Needed: the fixed part of a drone's direct-drive motor, which carries bearings and stator. Datum: the mounting deck's face on the motor axis, z up, in mm.
- Deck: 2 thick, centre hole 11.3, four 3.4 holes on a 19 circle at 45°, for M3 x 6 screws from below.
- Two bearings, 4 x 9 x 4, at z 1 to 5 and 9.8 to 13.8. Inner rings are 5.6 across; outer rings begin at 5.9. While the shaft is pushed in from above, the upper inner ring must be backed from below.
- Wound stator: bore 11.04, core z 7.8 to 13.8, coils down to z 5.8 between radius 7 and 11. Three 1.8 leads leave toward -x.
- Rotor: 29.5 across, turning from z 7.4 up.
- Thrust 8.9 N upward, torque 0.11 N m; the coils need cooling air.
- 4,000 a year.

Nearly every working face is round, so the base is turned from 7075 aluminium bar; only the windows are milled, and the screw holes drilled and tapped.

An 11 mm pilot, 1 mm deep, centres it in the deck. The flange is 4.5 mm thick, which uses the 4 mm of each M3 screw that comes through the deck and leaves 1.3 mm under the coils. Around it a rim rises to z 6.7, 0.7 mm below the rotor.

The middle tube is 11 mm outside for the stator, with a 12.6 mm step at z 7.8 to set its height. Both bearing seats are 8.99 mm, a light press. The shoulder between them has a 7.8 mm bore: it touches only the outer rings, and an anvil passes through it to back the upper inner ring.

Eight windows 7 mm wide open the flange. Four reach in to radius 7.5 for leads and air; the four at the screws stop at 12.3, clear of the threads.

The part in build123d (millimetres):

```python
"""Motor base."""

import functools
from build123d import *

BELL_D = 29.5
MOUNT_PCD = 19  # four M3 on a 19 mm circle
PILOT_D, PILOT_H = 11, 1
FLANGE_H, BASE_H, BASE_FOOT_D, BASE_RIM_D = 4.5, 6.7, 28, 26.8
WINDOW_W, WINDOW_H, WINDOW_R, WINDOW_CORNER = 7, 5.4, (7.5, 12.3), 2.2
TUBE_D, TUBE_SEAT_D = 11, 12.6
STATOR_Z0 = 7.8
STATOR_Z1 = 13.8
BEARING_D = 9
BEARING_W = 4
BEARING_Z = 1
BEARING_SEAT_D = BEARING_D - 0.01
SHOULDER_D = 7.8
UP = (Align.CENTER, Align.CENTER, Align.MIN)


def rect(x0, x1, y0, y1, radius=0):
    with BuildSketch() as plan:
        with Locations(((x0 + x1) / 2, (y0 + y1) / 2)):
            RectangleRounded(abs(x1 - x0), abs(y1 - y0), radius) if radius else Rectangle(abs(x1 - x0), abs(y1 - y0))
    return plan.sketch


def turned(profile, at=(0, 0)):
    """The (r, z) profile, revolved about the upright through at."""
    with BuildPart() as solid:
        with BuildSketch(Plane.XZ.rotated((0, 0, -110))):
            Polygon(*profile, align=None)
        revolve(axis=Axis.Z)
    return solid.part.moved(Pos(*at))


def window_plan(k):
    """The k-th of the base's eight windows: deep ones for leads and air, shallow ones at the screws."""
    inner = WINDOW_R[k % 2]
    return Rot(0, 0, 45 * k) * rect(inner, BELL_D / 2 + 6, -WINDOW_W / 2, WINDOW_W / 2, WINDOW_CORNER)


@functools.cache
def make_motor_base():
    r, seat, top = BELL_D / 2, BEARING_SEAT_D / 2, STATOR_Z1
    with BuildPart() as base:
        add(turned([(seat + 0.3, -PILOT_H), (PILOT_D / 2 - 0.3, -PILOT_H), (PILOT_D / 2, 0.3 - PILOT_H), (PILOT_D / 2, 0), (BASE_FOOT_D / 2, 0), (r, WINDOW_H), (r, BASE_H),
                    (BASE_RIM_D / 2, BASE_H), (BASE_RIM_D / 2, FLANGE_H), (TUBE_SEAT_D / 2, FLANGE_H), (TUBE_SEAT_D / 2, STATOR_Z0), (TUBE_D / 2, STATOR_Z0),
                    (TUBE_D / 2, top - 0.3), (TUBE_D / 2 - 0.3, top), (seat + 0.3, top), (seat, top - 0.3), (seat, top - BEARING_W), (SHOULDER_D / 2, top - BEARING_W),
                    (SHOULDER_D / 2, BEARING_Z + BEARING_W), (seat, BEARING_Z + BEARING_W), (seat, 0.3 - PILOT_H)]))
        for k in range(8):
            extrude(window_plan(k), WINDOW_H, mode=Mode.SUBTRACT)
        with PolarLocations(MOUNT_PCD / 2, 4, 45):
            Cylinder(3 / 2, FLANGE_H, align=UP, mode=Mode.SUBTRACT)
    return base.part


result = make_motor_base()
```
